This is the main shell of a loader's electrical enclosure: back, top and floor, with two flat end plates and a front lid as its neighbours. It bolts to two posts with four M5 screws, 530 mm apart across and 280 mm in height, whose threads may be half a millimetre out. Inside, a carrier 460 mm long and 80 mm high is fixed to the back, and its units, 1.6 kg in all, reach 132 mm forward from the back wall. Six M16 fittings enter from above and one from below, and an M5 earth stud stands under the floor. The room is 600 mm wide, 365 mm high and 250 mm deep; the height is limited only close to the posts, by a rail below and a panel above, and from 10 mm in front of them the space over and under the box is open for fittings and cables. Dust and oil mist must stay out. The yearly need is six.

Oil mist gets in at corners, and a tray folded from one sheet has four of them slit open. So the shell is a plain U of 1.5 mm DC01 with two bends, and the flat ends are welded in all along their edges.

It is 560 wide, 350 high and 153 deep. Depth follows from the units: 132 in front of the back wall leaves about 20 mm for wires.

The back has only four holes, 6.5 wide for M5 screws, so each can shift 0.75 mm to suit the posts. A button head 9.5 across then laps the hole's edge by only 0.75 mm on one side, and oil mist would creep in under it if it were bare. So each head is bedded in oil-resistant sealant when the box is put up, with a bead all round its rim. If the box is ever taken down, the sealant must be laid afresh. All seven fittings have 16.2 holes in a line 74 from the back, six in the top and one in the floor. A 5 mm hole in the floor takes a pressed-in earth stud. Paint comes after welding.

The model, in CadQuery:

```python
"""Control box. Back, top and floor; the two sides are welded in all along their edges.

Drawn lying on its back: z = 0 is the back's outer face, z points to the lid and y to the box's top.
"""

import cadquery as cq

RIVET_HEAD = 1
TUBE = 50
WIDTH = 600
BAY = 800
MIDDLE = WIDTH / 2
REAR_X = BAY + TUBE
EAR_X = REAR_X + RIVET_HEAD
SCREW_LINE = 35
WIDE_HOLE = 6.5  # the screws' heads are bedded in oil-resistant sealant
BOX_W, BOX_H, BOX_D, BOX_T = 560, 350, 153, 1.5
BOX_SCREW_PITCH = 280
BOND_XY = (890, 520)
BOX_STUD = 5
GLAND_HOLE = 16.2
GLAND_X = 925
GLAND_Y = (55, 490, 545)
SOCKET_Y = (320, 260, 200)

# Sheet folded square; the inside radius is one thickness.
outside = (
    cq.Workplane("XY")
    .box(BOX_W, BOX_H, BOX_D, centered=(True, True, False))
    .edges("|X and <Z")
    .fillet(2 * BOX_T)
)
inside = (
    cq.Workplane("XY", origin=(0, 0, BOX_T))
    .box(BOX_W, BOX_H - 2 * BOX_T, BOX_D - BOX_T, centered=(True, True, False))
    .edges("|X and <Z")
    .fillet(BOX_T)
)
box = outside.cut(inside)

screw_holes = (
    cq.Workplane("XY")
    .rarray(WIDTH - 2 * SCREW_LINE, BOX_SCREW_PITCH, 2, 2)
    .circle(WIDE_HOLE / 2)
    .extrude(BOX_T)
)

# valve panel, operator's station, mains, and the sockets
top_holes = (
    cq.Workplane("XZ", origin=(0, BOX_H / 2, 0))
    .pushPoints([(y - MIDDLE, GLAND_X - EAR_X) for y in GLAND_Y + SOCKET_Y])
    .circle(GLAND_HOLE / 2)
    .extrude(BOX_T)
)

# stop button
floor = cq.Workplane("XZ", origin=(0, -BOX_H / 2, 0))
stop_hole = (
    floor.center(GLAND_Y[0] - MIDDLE, GLAND_X - EAR_X)
    .circle(GLAND_HOLE / 2)
    .extrude(-BOX_T)
)

# earth stud under the box; its seat is masked from the paint
stud_hole = (
    cq.Workplane("XZ", origin=(0, -BOX_H / 2, 0))
    .center(BOND_XY[1] - MIDDLE, BOND_XY[0] - EAR_X)
    .circle(BOX_STUD / 2)
    .extrude(-BOX_T)
)

result = box.cut(screw_holes).cut(top_holes).cut(stop_hole).cut(stud_hole)
```
